- Holds a sliding arm cuff to a hollow housing, from inside. The cuff moves 24 mm each way from its middle mark, and this part travels with it.
- Datum: the middle of the housing's slot, on the wall's inner face. The wall is 2.5 mm thick; the slot is 7.8 mm wide, with its end radii centred 47 mm either way.
- The cuff's carriage lies outside, 4.8 mm thick. Two 3.5 × 13 mm thread-forming screws pass through it, 46 mm apart.
- The screws are driven after the housing is closed, so nobody can reach inside.
- A rail runs along the slot, 26.5 mm in from the wall. Ribs leave 12 mm beside the slot's centreline and 61 mm along it from the middle.
- The cuff's 50 N acts 39 mm off the wall and pries on a carriage edge 22 mm from the screws: about 90 N of pull.
- 6,000 a year.

Nobody can hold this part while the screws go in, so it has to hold itself. Two upright walls rise 23 mm from its plate and end less than half a millimetre from the rail. When a screw pushes, they back the part against it.

It must also slide once it is tight. Two 7.5 mm bosses pass through the slot and stand 2.8 mm out of the plate, 0.3 mm more than the wall. The screws clamp boss to carriage and leave the wall free. The same bosses meet the slot's ends and stop the travel.

The plate is 17 mm wide, 60 mm long and 3 mm thick. It overlaps the slot by 4.6 mm on each side to carry the 90 N, and clears the ribs at both ends of travel. Further bosses on the inner side give each screw 8.2 mm of thread.

Moulded PA6-GF30 takes thread-forming screws directly, so no metal inserts are needed.

The model, in OpenSCAD:

```openscad
// Cuff nut.

$fn = 96;
eps = 0.01;

SIDES = [1, -1];  // toward the part's two ends
WALL = 2.5;
DRAFT = 0.6;
PILOT = 2.8;
BOSS_D = 7.5;
ARM_IN = -16;
CUFF_SCREW = 23;

NUT_RAIL_Z = 13;  // the housing's rail, which backs this part; ARM_IN is the wall's outer face on the same scale
CUFF_NUT_Z = ARM_IN + WALL + 0.15;

// A block with rounded corners, centred on the origin; with draft it narrows on the way up.
module tile(w, h, r, height, draft = 0) {
    hull()
        for (x = [-1, 1], y = [-1, 1])
            translate([x * (w / 2 - r), y * (h / 2 - r), 0])
                disc(2 * r, height, draft);
}

// A round peg; with draft it narrows on the way up.
module disc(d, height, draft = 0) {
    cylinder(h = height, r1 = d / 2, r2 = d / 2 - height * tan(draft));
}

// Runs inside the housing. The origin is the middle of the plate's face toward the wall,
// 0.15 inward of the datum; y runs along the slot, z into the housing.
module cuff_nut() {
    difference() {
        union() {
            tile(17, 2 * CUFF_SCREW + 14, 4, 3, 1);
            for (up = SIDES) {
                translate([0, up * CUFF_SCREW, -WALL - 0.3])
                    disc(BOSS_D, WALL + 0.3 + 1);
                translate([0, up * CUFF_SCREW, 3])
                    disc(BOSS_D, 4, 1);
                translate([0, up * 14, 3])
                    tile(14, 2.4, 0.6, NUT_RAIL_Z - 0.3 - CUFF_NUT_Z - 3, DRAFT);
            }
        }
        for (up = SIDES)
            translate([0, up * CUFF_SCREW, -WALL - 0.3 - eps])
                disc(PILOT + 0.1 + 2 * eps * tan(DRAFT), 7 + WALL + 0.3 + 2 * eps, DRAFT);
    }
}

cuff_nut();
```
